Each side of a robot's electronics housing has a round access port. It needs a removable cover that keeps out water jets.

Interfaces, from the port's centre and the wall's outer face:
- Wall: painted steel, 4.76 mm thick
- Port: 40.4 mm diameter
- Six M4 threads right through the wall, on a 62 mm circle, the first 30° from horizontal

Requirements:
- IP66, outdoors in a petrochemical plant
- Screw heads must not stand proud, where hoses and sleeves could catch
- No insulating plastic on the outside, because of static charge
- 100 a year

Static charge rules out plastic, so the cover is turned from 6061 and painted. The counterbores' floors and the wall's threads are kept free of paint, so that the screws earth the cover: insulated by paint and O-ring, the metal could itself take a charge and spark.

It is a disc 82 mm across and 17 mm high. Behind it, a 40 mm spigot, 6 mm long, drops into the port and centres the cover while the screws are started.

An O-ring does the sealing. Its groove lies on a 48 mm circle, between port and screws, and is 4 mm wide and 2.4 mm deep. A 3 mm cord is squeezed there by a fifth. The screws' threads run through the wall outside the ring, so the screws go in with thread sealant.

Six counterbores, 8 mm across and 6 mm deep, sink the M4 heads. That leaves 11 mm under each head, so a 16 mm screw uses the wall's full thickness. The outer face has a shallow recess, 38 mm across.

The disc is turned from both sides, groove included; the holes follow on the mill.

CAD program (FreeCAD, mm):

```python
"""Port cover."""

import FreeCAD as App
import Part
from FreeCAD import Vector
from math import cos, radians, sin

CLEAR = {3: 3.4, 4: 4.5, 5: 5.5, 6: 6.6, 8: 9}
COUNTERBORE = {3: 6.5, 4: 8, 5: 10, 6: 11, 8: 15}
GROOVE_WIDTH = 4
GROOVE_DEPTH = 2.4
VENT_D = 82
VENT_HEIGHT = 17
VENT_PCD = 62
VENT_BORE = 40
VENT_RECESS = 4
VENT_RING, VENT_SINK = 24, 6  # radius of its O-ring's groove, depth of its screws' heads
DOWN = Vector(0, 0, -1)


def top(points, z):
    return [Vector(x, y, z) for x, y in points]


def ring(pcd, count, start=0, centre=(0, 0)):
    return [(centre[0] + pcd / 2 * cos(radians(start + 360 * k / count)), centre[1] + pcd / 2 * sin(radians(start + 360 * k / count))) for k in range(count)]


def drilled(shape, places, d, depth):
    return shape.cut([Part.makeCylinder(d / 2, depth, p, DOWN) for p in places])


def counterbored(shape, places, m, sink, depth):
    shape = drilled(shape, places, CLEAR[m], depth)
    return drilled(shape, places, COUNTERBORE[m], sink)


def rim(shape, radius, z):
    """The circular edges of a radius about z, at a height."""
    return [
        e for e in shape.Edges
        if isinstance(e.Curve, Part.Circle)
        and abs(e.Curve.Radius - radius) < 1e-4
        and e.Curve.Center.distanceToPoint(Vector(0, 0, z)) < 1e-4
    ]


part = Part.makeCylinder(VENT_D / 2, VENT_HEIGHT)
part = part.fuse(Part.makeCylinder(VENT_BORE / 2, 6, Vector(0, 0, -6))).removeSplitter()
part = part.cut(Part.makeCylinder(19, VENT_RECESS, Vector(0, 0, VENT_HEIGHT - VENT_RECESS)))
part = part.makeChamfer(1, rim(part, VENT_D / 2, VENT_HEIGHT))
part = part.makeChamfer(0.5, rim(part, VENT_BORE / 2, -6) + rim(part, 19, VENT_HEIGHT))

groove = Part.makeCylinder(VENT_RING + GROOVE_WIDTH / 2, GROOVE_DEPTH).cut(
    Part.makeCylinder(VENT_RING - GROOVE_WIDTH / 2, GROOVE_DEPTH)
)
part = part.cut(groove)
part = counterbored(part, top(ring(VENT_PCD, 6, 30), VENT_HEIGHT), 4, VENT_SINK, VENT_HEIGHT)

result = part.removeSplitter()
Part.show(result)
```
